Between the turning spindle and the camera head below it, a slip ring and its wires need a weatherproof housing. Four steel spacers with screws already carry the head, so this housing takes no load beyond the squeeze of its seals.

The lower seat is zero, and heights go up along the pan axis. Both seats are round recesses of 28 mm, the lower one up to 7 mm deep and the upper one 2.5 mm. The lower floor is at 0, the upper one at 42.5 mm. A flat seal at each end fills 0.8 mm once squeezed. The spacers are 6 mm across and stand 13 mm off the axis in both directions.

The slip ring hangs from the top. Its flange is 24 mm across and 1.5 mm thick, and the upper seal must clamp it. Its body is 12.5 mm across and reaches 27 mm down from the flange's top; the wires go on into a 14 mm hole. Hose, coal dust, -30 to +60 °C. 100 a year.

Since the spacers carry the head, the neck only has to be round, tight and exactly as long as the gap allows: 42.5 - 2 × 0.8 = 40.9 mm. That length sets the squeeze of both seals, so I turn the part from 6061 bar and face the ends true.

Outside it is 27.94 mm, which drops into the 28 mm recesses and stays 1.4 mm clear of the spacers. The 16 mm bore leaves 1.75 mm round the slip ring's body and room for the wires below it. The wall of 6 mm is more than the load needs, but it gives the lower seal a broad face and leaves room for the slip ring's seat at the top.

At the top a seat 24.2 mm across and 1.5 mm deep takes the slip ring's flange flush. The upper seal then presses on neck and flange together, and the ring needs no screws. Only a rim 1.6 mm wide is left round the flange to keep the water out there, so it must be free of nicks. The bore's edges are chamfered so that they don't cut the wires. Powder coating protects the outside between the recesses. It is at least 0.06 mm thick, which would make the ends 28.06 mm and too big for their recesses. So the end faces, the flange's seat, the lowest 6.5 mm and the top 2 mm of the outside are masked, and keep only the thin chromate layer that goes under the powder.

The model, in CadQuery:

```python
"""Neck, on the pan axis. z = 0 lies 72 mm above the lower seat, so the part runs from -71.2 to -30.3."""

import cadquery as cq

GASKET_GAP = 0.8
LEAD_IN = 0.5
SPINDLE_FOOT = -32
NECK_D = 28
NECK_BORE = 16
PILLAR_LENGTH = 40
NECK_SUNK = 2.5
NECK_TOP, NECK_FOOT = SPINDLE_FOOT + NECK_SUNK - GASKET_GAP, SPINDLE_FOOT - PILLAR_LENGTH + GASKET_GAP  # the pillars set the squeeze of its two gaskets


def make_neck():
    top, foot, r = NECK_TOP, NECK_FOOT, NECK_D / 2 - 0.03
    return (
        cq.Workplane("XY", origin=(0, 0, foot))
        .circle(r)
        .extrude(top - foot)
        .faces(">Z")
        .workplane()
        .cboreHole(NECK_BORE, 2 * 12.1, 1.5)  # seat for the slip ring's flange
        .faces("<Z")
        .edges()
        .chamfer(LEAD_IN)
        .faces(">Z")
        .edges(cq.selectors.RadiusNthSelector(-1))
        .chamfer(0.3)
        .faces("|Z")
        .faces(">Z[-2]")
        .edges(cq.selectors.RadiusNthSelector(0))
        .chamfer(LEAD_IN)
    )


result = make_neck()
```
